This plate closes the top of a spraying drone's hub and carries its batteries; 100 are needed a year. Positions are from the hub's centre, x right and y rearward, in mm. Below it lie eight arm brackets, at 22.5° and every 45° on, with M3 threads at radii 205 and 234, 10 either side of the arm's line; each pushes inward with up to 520 N. Walls between them have M3 threads 198 out and 45 either side. Four M3 columns stand at radius 98 on the diagonals, and canopy posts take screws at (±220, ±7). Battery sockets of 38 x 17 rise at (±60, -146), with screws 23.5 either side. Two packs, 80 x 195 and 1.9 kg, stand at x = ±72 under 18 mm straps. Fingers must reach motor plugs 168 out, behind each wall. A flight controller of 48 x 72 stands on the plate at (0, 14). Leads pass before and behind it, at (0, -48) and (0, 76), and through the front opening a key must reach two terminal bolts below, at (±10, -40). The canopy leaves 486 across.

The plate is flat and has many holes, so I laser-cut it from 1.52 mm 6061-T6 sheet and anodise it. The outline is an octagon, 456 mm across its flats, with its corners trimmed to a radius of 241 mm to clear the canopy.

Eight windows, 50 mm deep, open over the motor plugs. Between them I keep ribs 58 mm wide on the arms' lines, so the push runs straight inward between the windows: 520 N / (58 x 1.52 mm²) = 6 MPa. The openings for the battery sockets lie on the two front ribs and leave 16 mm of their width: 520 N / (16 x 1.52 mm²) = 21 MPa. Further in, the push of the four side arms meets the pack windows and goes round them, which bends the 42 mm of plate outside each: 480 N x 19 mm / 447 mm³ = 20 MPa. The sheet yields at about 240 MPa.

Each pack stands over a window of 44 x 116 mm, which saves weight and leaves 18 mm of plate under each long side. Slots of 22 x 2 mm beside the packs take the straps. Two openings of 46 x 40 mm on the centre line pass the leads. All M3 holes are 3.4 mm, which gives the many screws some room to find their threads.

CAD program (build123d, mm):

```python
"""Upper plate. Under the canopy. Through the windows between the arms a finger reaches the motor plugs, through the front hole a key the terminal bolts."""

from math import cos, radians, sin, tan
from build123d import *

CLEAR = {3: 3.4, 4: 4.5, 5: 5.5}
THICK_SHEET = 1.52
ARMS = 8
ARM_STEP = 360 / ARMS
ARM_ANGLES = [ARM_STEP * (k + 0.5) for k in range(ARMS)]
PLATE_T = THICK_SHEET
PLATE_APOTHEM, PLATE_TIP = 228, 241
WALL_APOTHEM = 190
WALL_SCREW_AT = (8, 45)
SPACER_R = 98
RIB_HALF, DECK_WINDOW, PACK_WINDOW = 29, (136, 186), (44, 116)
CONTROLLER_Y, DECK_HOLE, DECK_HOLE_AT = 14, (46, 40, 8), 62  # a hole before and one behind the flight controller
PIVOT_R = 250
ROOT_SCREW_X, ROOT_SCREW_Y = (-45, -16), 10
POST_SCREW_AT = (220, 7)
STRAP_W = 18
STRAP_T = 1.5
BATTERY, BATTERY_X, BATTERY_STRAP_Y = (80, 195, 68), 72, 52
MAIN_PLUG_AT = (60, -146)
MAIN_PLUG = (38, 17)
MAIN_PLUG_SCREW_X = 23.5


def polar(r, angle):
    return r * cos(radians(angle)), r * sin(radians(angle))


def both(x, y):
    return [(x, -y), (x, y)]


def corners(x, y):
    return both(-x, y) + both(x, y)


def turn(point, angle):
    return tuple(Vector(point).rotate(Axis.Z, angle))[:2]


GAP_ANGLES = [ARM_STEP * k for k in range(ARMS)]
DIAGONALS = GAP_ANGLES[1::2]
ROOT_SCREWS = [p for x in ROOT_SCREW_X for p in both(x, ROOT_SCREW_Y)]
SPACERS = [polar(SPACER_R, a) for a in DIAGONALS]
POST_POINTS = [turn(p, a) for a in (0, 180) for p in both(*POST_SCREW_AT)]
MAIN_PLUG_POINTS = [(s * MAIN_PLUG_AT[0] + dx, MAIN_PLUG_AT[1]) for s in (-1, 1) for dx in (-MAIN_PLUG_SCREW_X, MAIN_PLUG_SCREW_X)]
WALL_POINTS = [turn((WALL_APOTHEM + x, y), a) for a in GAP_ANGLES for x, y in both(*WALL_SCREW_AT)]
DECK_HOLES = [(0, CONTROLLER_Y + s * DECK_HOLE_AT) for s in (-1, 1)]


def at_roots(points):
    return [turn((PIVOT_R + x, y), a) for a in ARM_ANGLES for x, y in points]


def hub_plan():
    """The outline, and the screw holes for the arm brackets, walls and columns."""
    with BuildSketch() as plan:
        RegularPolygon(PLATE_APOTHEM, ARMS, major_radius=False, rotation=ARM_STEP / 2)
        Circle(PLATE_TIP, mode=Mode.INTERSECT)
        with Locations(*at_roots(ROOT_SCREWS), *WALL_POINTS, *SPACERS):
            Circle(CLEAR[3] / 2, mode=Mode.SUBTRACT)
    return plan.sketch


half = lambda apothem: apothem * tan(radians(ARM_STEP / 2)) - RIB_HALF / cos(radians(ARM_STEP / 2))
with BuildSketch() as window:
    Polygon(*both(DECK_WINDOW[0], half(DECK_WINDOW[0]))[::-1], *both(DECK_WINDOW[1], half(DECK_WINDOW[1])), align=None)
    fillet(window.vertices(), 8)
with BuildPart() as plate:
    with BuildSketch():
        add(hub_plan())
        with PolarLocations(0, ARMS):
            add(window.sketch, mode=Mode.SUBTRACT)
        with Locations(*POST_POINTS, *MAIN_PLUG_POINTS):
            Circle(CLEAR[3] / 2, mode=Mode.SUBTRACT)
        with Locations(*DECK_HOLES):
            RectangleRounded(*DECK_HOLE, mode=Mode.SUBTRACT)
        for side in (-1, 1):
            with Locations((side * MAIN_PLUG_AT[0], MAIN_PLUG_AT[1])):
                RectangleRounded(MAIN_PLUG[0] + 0.6, MAIN_PLUG[1] + 0.6, 1, mode=Mode.SUBTRACT)
            with Locations((side * BATTERY_X, 0)):
                RectangleRounded(*PACK_WINDOW, 8, mode=Mode.SUBTRACT)
                with Locations(*corners((BATTERY[0] + STRAP_T) / 2, BATTERY_STRAP_Y)):
                    SlotOverall(STRAP_W + 4, STRAP_T + 0.5, rotation=90, mode=Mode.SUBTRACT)
    extrude(amount=PLATE_T)

result = plate.part
```
